A pool robot's filter basket lifts out between two impellers, and the user opens it by hand to empty it. This part closes the top and lets water out through a mesh. Positions are from the basket's centre, heights from the pool floor, in mm.

- Basket: top edge at 248, 100 x 204 outside, walls 2 thick. Each long side has three windows, 55 wide and up to 238 high, centred at y 0 and ±62.
- Impellers: 71 across, at x ±86, y 0. The basket passes them closely.
- Robot's cover: two ribs across at y ±62, their edges at 251; free height to 275 within x ±45 and y ±40; beyond that its outlet collars hang down to 253 over the basket's long edges.
- Mesh: 189 x 86, welded on from below.
- Clogged, the water pushes the lid up with 5 kPa.
- Wet hands, no tools; opened weekly for years; 1,500 a year.

The lid needs clips that bend for years, so I mould it in PP.

A plate 2 mm thick covers the basket, and a rim 6 mm deep drops inside the walls with 0.1 mm to spare. Three windows of 76 x 55 mm leave bars that carry the mesh.

The impellers come within 0.5 mm of the basket's sides, so a clip in the middle would catch them. I put two clips at diagonally opposite corners, at y ±62, where they hook into the basket's own outer windows. Each is 18 mm wide and 1.4 mm thick. Its barb holds by 0.8 mm, 10 mm below the plate, and opening it strains the root by just under 2%, which PP bears.

Clogged, 5 kPa on the whole lid makes 102 N. The barbs take the first of it, and the cover's ribs stop the plate after 1 mm; this needs a test. Two upright grips serve to lift the filter out.

The part in CadQuery (millimetres):

```python
"""Filter lid."""

import cadquery as cq

DRAFT = 1
FINE = 0.6  # least draft: bosses, ribs and deep walls
FAR = 600  # longer than any piece
FILTER, FILTER_TOP_Z, FILTER_WALL = (100, 204), 248, 2
WINDOW, WINDOW_Z, WINDOW_PITCH, LID_WINDOW = (55, 70), 203, 62, (76, 55)
CLIP_W, CLIP_T, CLIP_L, BARB_W, BARB = 18, 1.4, 17, 10, 0.8  # two clips on the lid hook into opposite outer windows of the basket, and so pass beside the impellers


def level(z, down=False):
    return cq.Plane(origin=(0, 0, z), xDir=(1, 0, 0), normal=(0, 0, -1 if down else 1))


def block(length, width, z0, z1, draft=FINE, radius=0, at=(0, 0)):
    """Full size at z0, narrowing toward z1."""
    outline = cq.Sketch().rect(length, width)
    if radius:
        outline = outline.vertices().fillet(radius).reset()
    return (
        cq.Workplane(level(z0, z1 < z0))
        .placeSketch(outline)
        .extrude(abs(z1 - z0), taper=draft)
        .translate((*at, 0))
    )


def across(points, width):
    """A side profile through (x, z), drawn out across the robot."""
    return cq.Workplane("XZ").polyline(points).close().extrude(width / 2, both=True)


def rib(points, thickness):
    """A rib through (x, z) that thins from its foot."""
    heights = [z for _, z in points]
    return across(points, FAR).intersect(block(FAR, thickness, min(heights), max(heights)))


CLIP_X, CLIP_FOOT_Z, BARB_Z = FILTER[0] / 2 + 0.2, FILTER_TOP_Z - CLIP_L, WINDOW_Z + WINDOW[1] / 2 - 0.2


def clip_back():
    """A clip's inner face, from the top down; its foot flares out for the finger."""
    return [(CLIP_X, FILTER_TOP_Z + FILTER_WALL), (CLIP_X + 0.2, CLIP_FOOT_Z + 3), (CLIP_X + 2, CLIP_FOOT_Z)]


def barb_slot():
    """The barb's top is formed through this."""
    return block(BARB + 0.8, BARB_W + 0.6, FILTER_TOP_Z + FILTER_WALL, BARB_Z, at=(CLIP_X - BARB / 2 - 0.15, 0))


def at_clip(body, turn):
    return body.translate((0, WINDOW_PITCH, 0)).rotate((0, 0, 0), (0, 0, 1), turn)


def make_filter_lid():
    top, lip, tip = FILTER_TOP_Z + FILTER_WALL, 2 * FILTER_WALL + 0.2, CLIP_X - 0.3 - BARB
    lid = block(*FILTER, FILTER_TOP_Z, top, DRAFT, 7)

    clip = rib(
        [
            (CLIP_X - 1, top),
            (CLIP_X - 1, FILTER_TOP_Z),
            (CLIP_X, FILTER_TOP_Z),
            *clip_back()[1:],
            *[(x + CLIP_T, z) for x, z in clip_back()[::-1]],
        ],
        CLIP_W,
    )
    barb = across(
        [(CLIP_X + 0.5, BARB_Z), (tip, BARB_Z), (tip, BARB_Z - 0.6), (CLIP_X + 0.5, CLIP_FOOT_Z + 3)],
        BARB_W,
    )
    for turn in (0, 180):
        lid = lid.union(at_clip(clip, turn)).union(at_clip(barb, turn)).cut(at_clip(barb_slot(), turn))

    lid = lid.union(block(FILTER[0] - lip, FILTER[1] - lip, FILTER_TOP_Z, FILTER_TOP_Z - 6, DRAFT, 5))
    lid = lid.cut(block(FILTER[0] - lip - 3.6, FILTER[1] - lip - 3.6, FILTER_TOP_Z - 6, FILTER_TOP_Z, DRAFT, 3.2))

    for y in (-WINDOW_PITCH, 0, WINDOW_PITCH):
        lid = lid.cut(block(*LID_WINDOW, FILTER_TOP_Z, top, DRAFT, 4, at=(0, y)))
    for y in (-WINDOW_PITCH / 2, WINDOW_PITCH / 2):  # finger grips
        lid = lid.union(block(36, 2, top, top + 12, DRAFT, at=(0, y)))
    return lid


result = make_filter_lid()
```
